A small rocket engine needs a mounting piece between its cold valve and its hot chamber. The datum is the engine's axis, at the face of the 10 mm bracket that carries it.

Behind the bracket sits the valve, 44 mm across. It passes through a 45 mm hole and ends in a male M16 × 1.5 thread, 8 mm long, that screws into your part. Three M5 × 16 screws come through the bracket from behind, on a radius of 34 mm at 0°, 120° and 240°. In front, three 316 stainless posts hold the chamber. They stand on the same radius at 60°, 180° and 300°, are 8 mm thick, and have spigots 4.95 mm across and 4 mm long, to be welded in.

The nozzle is angled, so its 400 N thrust also brings 42 N·m to the bracket's face. Nine a year.

Since the posts are 316 and get welded in, I make the flange of 316 too. It is a plain disc cut by laser from 8 mm plate, then drilled and tapped in a jig.

The thickness comes from the valve: its thread is 8 mm long, and the disc uses all of it. The M5 screws reach 6 mm in, and don't come out at the front.

The moment is the load to check. On three screws at 34 mm the worst one sees 2 × 42 / (3 × 0.034) = 0.82 kN, which is light for an M5.

With an 84 mm diameter, 5.5 mm of metal remains outside the holes. It also gives the disc a broad ring of contact on the bracket, from the edge of the 45 mm hole outward. Screws and posts alternate every 60°, so each weld stays well away from a tapped hole.

The model, in build123d:

```python
"""Thruster flange."""

from build123d import *

VALVE_THREAD = 16
FLANGE_D = 84
FLANGE_T = 8
FLANGE_BOLTS = 34


def ring(count, first=0):
    return [Rot(0, 0, first + 360 * k / count) for k in range(count)]


def each(outer, inner):
    return [a * b for a in outer for b in inner]


def around(count, radius, first=0, z=0):
    return each(ring(count, first), [Pos(radius, 0, z)])


def disc(d, t, bore=0, holes=(), hole_d=0):
    with BuildPart() as piece:
        with BuildSketch():
            Circle(d / 2)
            if bore:
                Circle(bore / 2, mode=Mode.SUBTRACT)
            if holes:
                with Locations(*holes):
                    Circle(hole_d / 2, mode=Mode.SUBTRACT)
        extrude(amount=t)
    return piece.part


FLANGE_HOLES, STANDOFF_HOLES = around(3, FLANGE_BOLTS, 0), around(3, FLANGE_BOLTS, 60)
piece = disc(FLANGE_D, FLANGE_T, VALVE_THREAD)
holes = [(place, 5, FLANGE_T) for place in FLANGE_HOLES + STANDOFF_HOLES]

with BuildPart() as holed:
    add(piece)
    for place, d, reach in holes:
        with Locations(place):
            Cylinder(d / 2, 2 * reach, mode=Mode.SUBTRACT)

result = holed.part
```
